These sheets form the core of a four-pole induction motor's rotor, 80 mm long, pressed onto a knurled shaft seat of 28.05 mm. The stator around it has a 75 mm bore and 36 slots, and the running gap is 0.3 mm with a peak field of 0.68 T. A squirrel cage is cast through the stack in A380, which conducts only 23 % as well as copper. For 4 Nm at 3,000 rpm each of 28 bars needs at least 38 mm². The finished core is ground on its shaft. Peak torque is 9 Nm. Each motor takes 160 sheets, so we use 320,000 a year.

A weak conductor needs deep bars. Each slot runs from radius 22 to the rim and has 39.5 mm². It widens from 1.1 to 4.2 mm on the way out, which leaves a tooth of 3.8 mm all along, at about 1.5 T. A slot with parallel sides would pinch the tooth at its foot.

Near the rim the slot narrows to a slit of 1.2 mm, so the teeth keep broad faces toward the gap. With 28 slots against 36, no more than four pairs line up at once. Below the slots 8 mm of iron is left around the bore for the flux between poles.

The bore is 28 mm, which gives 0.05 mm of interference on the shaft. The sheets are stamped on a progressive die in M400-50A, with 0.2 mm a side left on the rim. Grinding the core on its shaft brings it to 74.4 mm and true to the bearings.

CAD program (build123d, mm):

```python
"""Rotor lamination."""

from build123d import *

SHEET_T = 0.5
STATOR_BORE = 75
AIR_GAP = 0.3
ROTOR_D = STATOR_BORE - 2 * AIR_GAP
ROTOR_BORE = 28
BARS = 28
BAR_FOOT, BAR_TOP, BAR_SLIT = (22, 1.1), (35.7, 4.2), (36.6, 1.2)  # radius and width of the slot


def outline(points, plane=Plane.XY):
    """A face through corners (u, v), or (u, v, radius) where the corner is rounded."""
    with BuildSketch(plane) as shape:
        with BuildLine():
            Polyline(*[p[:2] for p in points], close=True)
        make_face()
        for u, v, radius in (p for p in points if len(p) == 3):
            fillet(shape.vertices().sort_by_distance((u, v, 0))[0], radius)
    return shape.sketch


def bar_section(reach):
    """A tapered, half-closed rotor slot along +x, with its slit out to that radius."""
    side = [BAR_FOOT, BAR_TOP, BAR_SLIT, (reach, BAR_SLIT[1])]
    return outline([(r, -width / 2) for r, width in side] + [(r, width / 2) for r, width in reversed(side)])


def rotor_section():
    with BuildSketch() as section:
        Circle(ROTOR_D / 2)
        Circle(ROTOR_BORE / 2, mode=Mode.SUBTRACT)
        with PolarLocations(0, BARS):
            add(bar_section(ROTOR_D / 2 + 1), mode=Mode.SUBTRACT)
    return section.sketch


with BuildPart() as sheet:
    extrude(rotor_section(), amount=SHEET_T)

result = sheet.part
```
